Datum: the seam with the bow shell, x forward along the hull's axis. Angles run from port (0) over the top (90) to starboard (180).
- Job: the ring between bow shell and nose cap of a flooded underwater vehicle. It carries a sounder, a cable splitter and four lamps.
- Skin radius: 90 mm at x 0, 86 at x 33, heading for 76.5 at x 65. The nose cap takes over at x 53.
- Bow shell: bore 172 mm; the joint is permanent.
- Nose cap: four tabs 28 mm wide, 73.8 mm outside radius, reach back to x 30. Four M4 screws at x 43, two each in the port and starboard tabs, at -7, 7, 173 and 187 degrees.
- Lamp pods: 66 x 38 mm ovals sunk 12 mm at x 36, at 52, 128, 232 and 308 degrees. Each is held by an M10 lamp stud tilted 35 degrees, with 18 mm between lamp seat and nut. The pods reach about 15 mm past x 53, into cut-outs in the nose cap.
- Sounder, 130 g: on the axis, facing forward, two M4 screws 60 mm apart, in pressed-in inserts 5 mm across and 6 mm long. Its lead's plug is 10 mm across.
- Splitter: 48 mm below the axis, two 2.9 mm tapping screws 36 mm apart; its lead's plug is 13 mm across.
- 20 a year, sea and fresh water.

Tilted lamp seats, a tapering skin and an inner bracket meet in one short ring. Laser-sintered PA12 makes them as one piece without tooling, and does not corrode.

- The skin is 4 mm thick. An 8 mm spigot, 0.3 mm clear a side, is bonded into the bow.
- The front is thickened inward to a 74 mm radius, which guides the cap's tabs with 0.2 mm play.
- Each pod drops into an oval socket with a 2.3 mm wall, open at the front, where the pod runs on into the nose cap. Behind it a 20 mm boss gives the lamp's nut a square seat, so one nut holds lamp and pod.
- A strut 6 mm thick and 28 mm wide spans the ring for the sounder, with a leg down for the splitter.
- Holes of 12 and 14 mm in the strut let each plug pass, so both units come out at the front.

CAD program (CadQuery, mm):

```python
"""Nose shell. The seam with the bow shell lies at x = 825; x points forward, y to port, z up."""

import math
import cadquery as cq

HULL_R = 90
PLAY, SHELL_PLAY = 0.2, 0.3  # a side, at printed faces and at those as wide as the hull
WET_PLUG_D = 13
SHELL_SCREW_ANGLES = (-7, 7, 173, 187)
WALL = 4
SHELL_R = HULL_R - WALL
NOSE_X = 825
RED_X = 878
NOSE = [(NOSE_X, HULL_R), (858, 86), (890, 76.5), (925, 63), (958, 46), (984, 24), (992, 0)]
NOSE_SPIGOT_L = 8
RED_SCREW_X = 868
TAB_R, TAB_X, TAB_W = 74, 855, 28  # the nose cap's four tabs
STRUT_X = 842
STRUT_T = 6
SOUNDER_PITCH = 60
STRIP_T = 2
POD_X = 861
POD_ANGLES = (52, 128, 232, 308)
POD_OVAL = (33, 19)
POD_DEEP = 12
LAMP_TILT = 35
LAMP_NUT_DEEP = 28
LAMP_BOSS_D = 20
SPLITTER_Z = -48
SPLITTER_PITCH = 36
SOUNDER_SLEEVE = (8, 10)
PLUG_WAY = WET_PLUG_D + 1

ENDS = [cq.Vector(1, 0, 0), cq.Vector(0, -1, 0)]
SKIN = cq.Edge.makeSpline([cq.Vector(x, r, 0) for x, r in NOSE], ENDS)


def polar(r, angle):
    return r * math.cos(math.radians(angle)), r * math.sin(math.radians(angle))


def radial(x, angle, r):
    """A place on the hull: z points outward, x forward."""
    return cq.Location(cq.Plane((x, *polar(r, angle)), (1, 0, 0), (0, *polar(1, angle))))


def on_nose(x, angle, out=0):
    """A place on the curved nose: z is square to the skin."""
    t = min((k / 400 for k in range(400)), key=lambda t: abs(SKIN.positionAt(t).x - x))
    spot, way = SKIN.positionAt(t), SKIN.tangentAt(t)
    slope = math.degrees(math.atan2(-way.y, way.x))
    return (
        radial(spot.x, angle, spot.y)
        * cq.Location((0, 0, 0), (0, 1, 0), slope)
        * cq.Location((0, 0, out))
    )


POD_PLACES = [on_nose(POD_X, a) for a in POD_ANGLES]
RED_SCREWS = [on_nose(RED_SCREW_X, a, STRIP_T - 0.3) for a in SHELL_SCREW_ANGLES]
SOUNDER_SCREWS = [(s * SOUNDER_PITCH / 2, 0) for s in (-1, 1)]
LAMP_PLACE = cq.Location((11, 0, 2.5), (0, 1, 0), LAMP_TILT)
LAMP_NUTS = [at * LAMP_PLACE * cq.Location((0, 0, -LAMP_NUT_DEEP)) for at in POD_PLACES]
SPLITTER_SCREWS = [(0, SPLITTER_Z + s * SPLITTER_PITCH / 2) for s in (-1, 1)]


def across(x):
    """A workplane square to the hull's axis."""
    return cq.Workplane("YZ", origin=(x, 0, 0))


def peg(at, d, length):
    """A cylinder along the place's z."""
    return cq.Workplane(cq.Plane(at)).circle(d / 2).extrude(length)


def sleeve(x0, x1, r, bore=0):
    """A tube along the hull's axis."""
    section = across(x0).circle(r)
    if bore:
        section = section.circle(bore)
    return section.extrude(x1 - x0)


def ogive(inset=0):
    """The nose as a solid, inset below the skin."""
    rows = NOSE
    if inset:
        spots = [(SKIN.positionAt(k / 14), SKIN.tangentAt(k / 14)) for k in range(15)]
        rows = [(p.x + t.y * inset, p.y - t.x * inset) for p, t in spots]
    return (
        cq.Workplane("XZ")
        .spline(rows, tangents=[(1, 0), (0, -1)])
        .lineTo(NOSE_X, 0)
        .close()
        .revolve(360, (0, 0, 0), (1, 0, 0))
    )


def oval(at, grow, depth, above=0):
    """The outline of a lamp pod, pushed into the nose."""
    return (
        cq.Workplane(cq.Plane(at * cq.Location((0, 0, above))))
        .ellipse(POD_OVAL[0] + grow, POD_OVAL[1] + grow)
        .extrude(-depth - above)
    )


shell = (
    sleeve(NOSE_X, RED_X, HULL_R + 1)
    .cut(ogive(WALL))
    .union(sleeve(TAB_X, RED_X, HULL_R + 1, TAB_R))
    .union(sleeve(NOSE_X, NOSE_X + WALL, HULL_R + 1, SHELL_R - WALL))
    .union(across(STRUT_X).rect(2 * HULL_R, TAB_W).extrude(STRUT_T))  # carries the sounder
    .union(across(STRUT_X).center(0, -HULL_R / 2).rect(TAB_W, HULL_R).extrude(STRUT_T))  # and the splitter
)
for at in POD_PLACES:
    shell = shell.union(oval(at, 2.5, POD_DEEP + 2.5))
for at in LAMP_NUTS:
    shell = shell.union(peg(at, LAMP_BOSS_D, LAMP_NUT_DEEP / 2))
shell = (
    shell.cut(across(RED_X).rect(200, 200).extrude(NOSE[-1][0] - RED_X))
    .intersect(ogive())
    .union(sleeve(NOSE_X - NOSE_SPIGOT_L, NOSE_X, SHELL_R - SHELL_PLAY, SHELL_R - WALL))
)
for at in POD_PLACES:
    shell = shell.cut(oval(at, PLAY, POD_DEEP, 5))
for at in POD_PLACES:
    shell = shell.cut(peg(at * LAMP_PLACE, 10 + 2 * SHELL_PLAY, -LAMP_NUT_DEEP - 1))
for at in RED_SCREWS:
    shell = shell.cut(peg(at, 4.5, -15))
shell = (
    shell.cut(across(STRUT_X).pushPoints(SOUNDER_SCREWS).circle(5 / 2).extrude(STRUT_T))
    .cut(across(STRUT_X).circle((SOUNDER_SLEEVE[1] + 2) / 2).extrude(STRUT_T))  # each lead's plug passes its hole
    .cut(across(STRUT_X).center(0, SPLITTER_Z).circle(PLUG_WAY / 2).extrude(STRUT_T))
    .cut(across(STRUT_X).pushPoints(SPLITTER_SCREWS).circle(2.3 / 2).extrude(STRUT_T + 3))
)

result = shell
```
